- Job: the wheel passes 0.45 N m at overload to the pinion it sits on, in a steering servo's gearbox. 3,000 a year.
- Datum: the wheel's axis; z = 0 is the toothed top face of the output gear beside it; mm.
- Driving pinion: 11 teeth, module 0.3, profile shift +0.4, 60 HRC, axis 9 away, teeth up to z 2.75. Tooth force 61 N.
- Own pinion: 15 teeth, module 0.4, shift +0.3, 60 HRC, turned down to Ø6.52 stubs from a shoulder at z 0.4 up to z 2.9. It enters from below, with a conical nose from Ø5.6 to the stubs' tips.
- Output gear: axis 11 away on the side opposite the driving pinion, with a Ø6.6 collar and a 0.5 fillet at its foot. The two gears can float 0.3 toward each other.
- Ceiling: z 3.3. Grease throughout.

The 11-tooth pinion at 9 mm calls for 49 teeth, shifted −0.4. With 61 N on a 2.4 mm face the contact stress is about 1,500 MPa, so the wheel is 16MnCr5, hobbed and case-hardened.

Hard stubs cannot bite into a hard round hole. The hole is therefore broached to the stub teeth's form, 6.5 mm over their tips, for 0.02 mm of grip. Fifteen flanks, 0.4 mm deep and nearly 2 mm long, carry the torque at about 12 MPa.

A 90° cone at the lower mouth, 6.6 mm wide, centres the pinion's nose before its teeth enter the gaps.

The tip circle of 15.06 mm passes the collar with 0.17 mm to spare, but at full float a sharp edge would foul the fillet by 0.02 mm. A 0.15 mm chamfer under the teeth keeps 0.06 mm clear at the closest point.

The part in CadQuery (millimetres):

```python
"""Third wheel. Its 0.45 N m pass by a toothed hole; the teeth's chamfer clears the fillet of the output gear's collar.
Drawn upside down: z = 0 here is the wheel's upper face, at z 2.8 in the brief, and z runs downward from it."""

import math
import cadquery as cq

PRESSURE_ANGLE = 20
THIRD_WHEEL = (0.3, 49, -0.4, 0.01)
THIRD_PINION = (0.4, 15, 0.3, 0.01)
THIRD_STUB = (6.5, 0.02)
THIRD_PILOT_D = 5.7
TOOTH_CHAMFER = 0.15
THIRD_WHEEL_T = 2.4
THIRD_MOUTH_D = THIRD_STUB[0] + 0.1


def polar(radius, angle):
    return radius * math.cos(angle), radius * math.sin(angle)


def tip_d(gear):
    module, teeth, shift, _ = gear
    return module * (teeth + 2 + 2 * shift)


def root_d(gear):
    module, teeth, shift, _ = gear
    return module * (teeth - 2.5 + 2 * shift)


def flank(gear, outside_d):
    """Three points up an involute flank, as (radius, angle from the tooth's middle)."""
    module, teeth, shift, thinning = gear
    alpha = math.radians(PRESSURE_ANGLE)
    base = module * teeth / 2 * math.cos(alpha)
    at_base = (math.pi / 2 + 2 * shift * math.tan(alpha) - thinning / module) / teeth + math.tan(alpha) - alpha
    low, high = max(base, root_d(gear) / 2), outside_d / 2
    rolls = [(r, math.acos(base / r)) for r in (low, (low + high) / 2, high)]
    return [(r, at_base - math.tan(roll) + roll) for r, roll in rolls]


def tooth_gaps(gear, thickness):
    """All gaps of a gear whose first tooth lies on +x."""
    teeth, root = gear[1], root_d(gear) / 2
    side = [(r, math.pi / teeth - half) for r, half in flank(gear, tip_d(gear) + 0.02)]
    left, right = [polar(r, a) for r, a in side], [polar(r, -a) for r, a in side]
    gap = (
        cq.Workplane("XY")
        .moveTo(*left[0])
        .threePointArc(left[1], left[2])
        .lineTo(side[2][0] + 0.3, 0)
        .lineTo(*right[2])
        .threePointArc(right[1], right[0])
    )
    if side[0][0] > root:
        gap = gap.lineTo(*polar(root, -side[0][1] * 0.7)).lineTo(*polar(root, side[0][1] * 0.7))
    gap = gap.close().extrude(thickness).val()
    return cq.Workplane("XY").polarArray(0, 180 / teeth, 360, teeth).eachpoint(lambda loc: gap.moved(loc))


def stub_hole_points():
    """The toothed hole in the third wheel that takes its pinion's stub teeth, tight on their tips."""
    side, teeth = flank(THIRD_PINION, THIRD_STUB[0]), THIRD_PINION[1]
    tooth = [(r, -a) for r, a in side] + [(side[2][0], 0)] + side[::-1]
    return [polar(r, a + 2 * math.pi * k / teeth) for k in range(teeth) for r, a in tooth]


stub_hole = cq.Workplane("XY").polyline(stub_hole_points()).close().extrude(THIRD_WHEEL_T)

wheel = (
    cq.Workplane("XY")
    .circle(tip_d(THIRD_WHEEL) / 2)
    .extrude(THIRD_WHEEL_T)
    .faces(">Z")
    .edges()
    .chamfer(TOOTH_CHAMFER)
    .cut(tooth_gaps(THIRD_WHEEL, THIRD_WHEEL_T))
    .faces(">Z")
    .workplane(origin=(0, 0, THIRD_WHEEL_T))
    .cskHole(THIRD_PILOT_D, THIRD_MOUTH_D, 90)
    .cut(stub_hole)
)

result = wheel
```
